This part joins a drone's motor, lamp and spray boom to the end of a round arm.
- Datum: motor axis (z, up) crossing the arm axis (x, outward).
- Arm: carbon tube, 35 mm outside, ending at x = 35. It must not slide or turn.
- A lamp lens with a 35 mm spigot, 6 mm long, closes the outer end; its shoulder is at x = 42.
- A flat lid, 52 mm wide, rests on top at z = 21. Four M4 cap screws at (±21, ±21.5) rise from heads seated at z = 16 into the motor.
- Leads with a 17 mm connector rise out of the tube at x = 25, through a 20 mm bush.
- The boom's flange bolts on below, at z = −30, with M4 screws at (−18, −6.5) and (18, 6.5).
- Loads: 134 N of lift, 5.5 N m of motor torque about z.
- Outdoors, wet with spray.
- Yearly need: 1,800.

The tube bore, motor flange and boom seat all run parallel to the arm, so one section can hold them. At 1,800 a year an extrusion die in 6061-T6 pays. The bar is sawn to 80 mm, and milling adds only what the section cannot.

The section is a ring of 42 mm round the 35 mm bore, with a 52 mm wide flange on top, 5 mm thick, and two ears down to z = −30. A 3 mm slit between the ears lets three M3 screws, 24 mm apart, close the ring on the tube evenly. Four rivet holes, two on each side, pin it to the tube, so neither twist nor pull depends on friction alone.

Grooves under the flange make room for the motor screws' heads. A 20 mm hole at x = 25 takes the lead bush. Each ear has one M4 thread for the boom, 7 mm deep. The bore is chamfered at its inner end, where the tube enters. After milling the clamp is anodised, bore included, because bare aluminium corrodes against carbon fibre in the wet.

The model, in FreeCAD:

```python
"""Pod clamp."""

import math

import FreeCAD as App
import Part
from FreeCAD import Vector

BOTH = (-1, 1)
CLEAR = {3: 3.4, 4: 4.5, 5: 5.5}  # ISO 273 clearance holes
PITCH = {3: 0.5, 4: 0.7, 5: 0.8, 6: 1}
RIVET_HOLE = 3.3
LEAD_IN = 0.5
TUBE_D = 35
WAY_D = 20
POD_X, POD_R, POD_HALF, FLANGE_Z, POD_TOP, EAR_HALF, EAR_Z, POD_SLIT = (-38, 42), 21, 26, 16, 21, 12, -30, 3
EAR_X = 31
PINCH_X = (-24, 0, 24)
PINCH_Z = -24.5
POD_RIVET_X = (-8, 8)
POD_GROOVE = 8
POD_GROOVE_Y = 19
MOTOR_HOLES = [(sx * 21, sy * 21.5) for sx in BOTH for sy in BOTH]
FOOT_HOLES, FOOT_TAP = [(-18, -6.5), (18, 6.5)], 7
WIRE_X = 25

X, Y, Z = Vector(1, 0, 0), Vector(0, 1, 0), Vector(0, 0, 1)


def pod_section():
    """The extruded section, across y and z."""
    web = POD_R - 3.5
    web_z = math.sqrt(POD_R**2 - web**2)
    ear_z = -math.sqrt(POD_R**2 - EAR_HALF**2)
    r = 1.5
    k = r * math.sqrt(0.5)

    halves = []
    for s in BOTH:
        def p(y, z):
            return Vector(POD_X[0], s * y, z)

        # from the flange down to the ear
        edges = Part.makePolygon([p(POD_HALF, POD_TOP), p(POD_HALF, FLANGE_Z), p(web, FLANGE_Z), p(web, web_z)]).Edges
        edges.append(Part.Arc(p(web, web_z), p(POD_R, 0), p(EAR_HALF, ear_z)).toShape())
        edges.append(Part.makeLine(p(EAR_HALF, ear_z), p(EAR_HALF, EAR_Z + r)))
        edges.append(Part.Arc(p(EAR_HALF, EAR_Z + r), p(EAR_HALF - r + k, EAR_Z + r - k), p(EAR_HALF - r, EAR_Z)).toShape())
        halves.append(edges)
    left, right = halves
    bottom = Part.makeLine(Vector(POD_X[0], EAR_HALF - r, EAR_Z), Vector(POD_X[0], r - EAR_HALF, EAR_Z))
    top = Part.makeLine(Vector(POD_X[0], -POD_HALF, POD_TOP), Vector(POD_X[0], POD_HALF, POD_TOP))
    return Part.Face(Part.Wire(right + [bottom] + left[::-1] + [top]))


def groove(x, side):
    """A slot that is open at the edge of the flange, from its underside down."""
    r = POD_GROOVE / 2
    y, end = side * POD_GROOVE_Y, side * (POD_GROOVE_Y + 20)
    a, b = Vector(x - r, y, FLANGE_Z), Vector(x + r, y, FLANGE_Z)
    arc = Part.Arc(a, Vector(x, y - side * r, FLANGE_Z), b).toShape()
    sides = Part.makePolygon([b, Vector(x + r, end, FLANGE_Z), Vector(x - r, end, FLANGE_Z), a])
    return Part.Face(Part.Wire([arc] + sides.Edges)).extrude(Vector(0, 0, 2 * EAR_Z))


length = POD_X[1] - POD_X[0]
clamp = pod_section().extrude(Vector(length, 0, 0))
clamp = clamp.cut(Part.makeCylinder(TUBE_D / 2, length, Vector(POD_X[0], 0, 0), X))
clamp = clamp.cut(Part.makeCone(TUBE_D / 2 + LEAD_IN, TUBE_D / 2, LEAD_IN, Vector(POD_X[0], 0, 0), X))
clamp = clamp.cut(Part.makeBox(200, POD_SLIT, -2 * EAR_Z, Vector(-100, -POD_SLIT / 2, 2 * EAR_Z)))
for s in BOTH:
    clamp = clamp.cut(Part.makeBox(20, 2 * POD_R, POD_R, Vector(s * (EAR_X + 10) - 10, -POD_R, -2 * POD_R)))
for x in POD_RIVET_X:
    clamp = clamp.cut(Part.makeCylinder(RIVET_HOLE / 2, 2 * POD_HALF, Vector(x, -POD_HALF, 0), Y))
# grooves for the heads of the motor screws
for x, y in MOTOR_HOLES:
    clamp = clamp.cut(groove(x, 1 if y > 0 else -1))
for x, y in MOTOR_HOLES:
    clamp = clamp.cut(Part.makeCylinder(CLEAR[4] / 2, POD_TOP - FLANGE_Z, Vector(x, y, FLANGE_Z)))
clamp = clamp.cut(Part.makeCylinder(WAY_D / 2, POD_TOP, Vector(WIRE_X, 0, 0)))
for x, y in FOOT_HOLES:
    clamp = clamp.cut(Part.makeCylinder(4 / 2, FOOT_TAP, Vector(x, y, EAR_Z), Z))
    clamp = clamp.cut(Part.makeCylinder((4 - PITCH[4]) / 2, FOOT_TAP + 2, Vector(x, y, EAR_Z), Z))
for x in PINCH_X:
    clamp = clamp.cut(Part.makeCylinder(3 / 2, EAR_HALF, Vector(x, 0, PINCH_Z), Y))
    clamp = clamp.cut(Part.makeCylinder(CLEAR[3] / 2, EAR_HALF, Vector(x, 0, PINCH_Z), -Y))

result = clamp.removeSplitter()
Part.show(result)
```
